- Job: keep a robot's turning neck sleeve from being pulled up out of its bearings, and limit how far the head turns.
- Datum: the sleeve's lower end face, z = 0, on the neck axis; mm.
- Sleeve: 20 outside, with two holes for 2 mm screws at x ±7.4. A 4 mm cable with a slack bundle passes through the middle and needs a hole of 10.
- Lower bearing, 20 × 27 × 4, starts at z 0.2. Its inner ring turns with the sleeve; its outer ring, from 24.6 diameter, stands still.
- Two fixed stop ribs, radius 14.1 to 17.5, reach down to z −2. Their faces lie 93° either side of the +y direction. The head must turn 60° each way and stop about 3° later.
- Loads: 31 N upward when the robot is snatched up by its head; 1 N m when a hand twists the head.
- Number: 20,000 a year, indoors.

Both jobs fit in one flat piece under the sleeve. A disc 22.2 mm across overlaps the bearing's inner ring by about 1 mm all round and stays clear of the outer ring at 24.6, so it holds the sleeve without braking it.

The stop is a lug on the same disc, reaching out to radius 17.5. It spans 30° each side of +y, so it meets a rib after 93 − 30 = 63°, which is 3° past the working range. Its top lies 0.4 mm lower than the disc's, so it passes under the standing ring.

A twist of 1 N m at about 15.8 mm radius is 63 N. On a face 3.4 × 1.6 mm that is 12 MPa, low for acetal, which also slides well if it rubs. The disc is 2 mm thick and injection moulded, with a 10.4 mm hole for the cable and two for the screws.

The part in OpenSCAD (millimetres):

```openscad
// Neck retainer.

$fn = 96;

SMALL = 2.0;
BEARING_OUT = 27;
INNER_RING = 22.2;
LUG_HALF = 30;
NECK_BORE = 10.4;
SLEEVE_SCREW_X = 7.4;
RETAINER = 2;
SIDES = [1, -1];  // the robot's left, its right
eps = 0.01;

function polar(radius, angle) = radius * [cos(angle), sin(angle)];

// An arc between two radii, closed by a straight inner edge.
module sector(inner, outer, start, end) {
    steps = ceil((end - start) * $fn / 360);
    polygon([
        polar(inner, start),
        for (i = [0 : steps]) polar(outer, start + (end - start) * i / steps),
        polar(inner, end)
    ]);
}

// A round bore, d across, down through the retainer.
module bore(d) {
    translate([0, 0, -RETAINER - eps])
        cylinder(d = d, h = RETAINER + 2 * eps);
}

difference() {
    union() {
        translate([0, 0, -RETAINER])
            cylinder(d = INNER_RING, h = RETAINER);
        // stop lug
        translate([0, 0, -RETAINER])
            linear_extrude(RETAINER - 0.4)
                sector(9, BEARING_OUT / 2 + 4, 90 - LUG_HALF, 90 + LUG_HALF);
    }
    bore(NECK_BORE);
    for (side = SIDES)
        translate([side * SLEEVE_SCREW_X, 0, 0])
            bore(SMALL + 0.3);
}
```
